A drone's spray nozzle hangs below its motor on a hollow rod, which also carries the liquid. Datum: the underside of the motor housing.

- Upper holder: 16.2 mm bore, from 16 mm below the datum, where it has a shoulder, to 33 mm below.
- Nozzle: a cup of 16.2 mm bore and 14 mm depth that closes over the rod's lower end. The spray tip lies 51 mm below the cup's floor.
- The tip must hang 160 to 170 mm below the datum.
- Flow: 0.64 L/min at 3.5 bar.
- Load: a 20 N side knock at the tip.
- Fertiliser and pesticide inside and out.
- Quantity: 1,600 a year.

Both sockets are plain 16.2 mm bores, so a straight 16 mm tube needs no machining at its ends. It is sawn from stock 6061 tube and anodised.

The length follows from the tip's height. With 16 mm of holder above and 51 mm of nozzle below, a 98 mm rod puts the tip at 165 mm, the middle of the range.

The wall is 1.5 mm. The knock bends the rod most at the holder's mouth, 132 mm above the tip: 20 × 132 = 2.6 N m on 227 mm³, or 12 MPa. Pressure adds only 0.35 × 13 / 3 = 1.5 MPa. The 13 mm bore is far wider than 0.64 L/min needs.

There are no cross holes, so nothing can leak between the two joints. The 0.2 mm of play in each socket is room for adhesive.

CAD program (build123d, mm):

```python
"""Nozzle rod. z runs up from its lower end, which hangs 114 mm below the datum."""

from build123d import *

ROD_D = 16
ROD_WALL = 1.5
ROD_L = 98
UP = (Align.CENTER, Align.CENTER, Align.MIN)
ALONG_X = (0, 90, 0)
d = ROD_D
wall = ROD_WALL
length = ROD_L
holes = ()

with BuildPart() as piece:
    Cylinder(d / 2, length, align=UP)
    Hole(d / 2 - wall)
    for z, angle, size in holes:
        with Locations(Pos(0, 0, z) * Rot(0, 0, angle)):
            Cylinder(size / 2, d, rotation=ALONG_X, align=UP, mode=Mode.SUBTRACT)

result = piece.part
```
